In a small scanner's belt drive (300 a year, dry case), one plate must hold a stepper motor and two gear pins so that module 0.5 gears mesh at centres of 19.5 and 18 mm. From the pulley's pin at (0, 0), in mm, the second pin is at (6.67, 18.32) and the motor at (3.54, 36.05); both pins have 4.03 mm spigots, 3 mm long, and the motor, hung below, has a 10 mm pilot and M3 screws at (−12.54, 49.55) and (19.63, 22.55). M3 posts stand at (19, −4), (19, 49) and (−19, 47); at a stall the first pin takes up to 30 N from the belt, 9 mm above the plate, and 11 N from gear teeth, 13 mm above it; a moving carriage reaches back to y −14, a guide rod's end blocks x below −10 up to y 28, and the housing and a pillar leave x −30 to 27 and y up to 56, and the housing's corner at (27, 56) has an inside radius of 10.8 mm.

Gear centres and a pin that stays upright decide this plate. At a stall, belt and teeth put at most 30 × 9 + 11 × 13 = 413 N mm on the first pin. A 4 mm hole 3 mm deep takes that about its middle, 1.5 mm further down, and the 41 N of side force as well: (413 + 41 × 1.5) / 6 + 41 / 12 = about 83 MPa at the edge, easy for mild steel, so I take S235 sheet, 3.04 mm thick, which seats the whole spigot.

The outline is laser-cut. A laser's hole isn't good enough for gears, so the two 4.00 mm pin seats and the 10 mm motor pilot are reamed in one jig, which fixes both centre distances at once. The spigots press in by 0.03 mm.

The plate is an L. Its front part stays to the right of x −7, clear of the rod's end, and it widens to x −24 only behind y 32, to reach the third post. Its post holes are 3.4 mm, since the jig, not the posts, sets the mesh. One outer corner is rounded by 8 mm to follow the housing.

The model, in FreeCAD:

```python
"""Motor plate. The pulley's pin, (0, 0) in the brief, is at (86, 97) here; z = 0 is the underside, from which the motor hangs."""

from math import cos, radians, sin
import FreeCAD as App
import Part
from FreeCAD import Vector

M3_CLEAR = 3.4


def polar(centre, length, angle):
    return centre[0] + length * cos(radians(angle)), centre[1] + length * sin(radians(angle))


MODULE = 0.5
PINION_TEETH = 18
MIDDLE_TEETH = 54
OUTPUT_TEETH = 60
PULLEY_AT, MIDDLE_ANGLE, MOTOR_ANGLE, EAR_ANGLE = (86, 97), 70, 100, 140
MIDDLE_AT = polar(PULLEY_AT, MODULE * (PINION_TEETH + OUTPUT_TEETH) / 2, MIDDLE_ANGLE)
MOTOR_AT = polar(MIDDLE_AT, MODULE * (PINION_TEETH + MIDDLE_TEETH) / 2, MOTOR_ANGLE)
MOTOR_EAR_R = 21
MOTOR_PILOT = 10
MOTOR_SCREWS = [polar(MOTOR_AT, s * MOTOR_EAR_R, EAR_ANGLE) for s in (-1, 1)]
PLATE_T = 3.04
PLATE_POSTS = [(105, 93), (105, 146), (67, 144)]
PLATE_OUTLINE = [(79, 88), (110.5, 88), (110.5, 152), (62, 152), (62, 129), (79, 129)]
PIN_SEAT = 4


def upright_edges(shape, corners):
    return [e for e in shape.Edges if (round(e.CenterOfMass.x, 1), round(e.CenterOfMass.y, 1)) in corners]


outline = Part.makePolygon([Vector(x, y, 0) for x, y in PLATE_OUTLINE + PLATE_OUTLINE[:1]])
plate = Part.Face(outline).extrude(Vector(0, 0, PLATE_T))
plate = plate.makeFillet(8, upright_edges(plate, [(110.5, 152)]))
plate = plate.makeFillet(3, upright_edges(plate, PLATE_OUTLINE))

holes = []
for places, d in (
    (PLATE_POSTS, M3_CLEAR),
    ([MOTOR_AT], MOTOR_PILOT),
    ([PULLEY_AT, MIDDLE_AT], PIN_SEAT),
    (MOTOR_SCREWS, 3),
):
    for x, y in places:
        holes.append(Part.makeCylinder(d / 2, PLATE_T + 2, Vector(x, y, -1)))

result = plate.cut(holes)
Part.show(result)
```
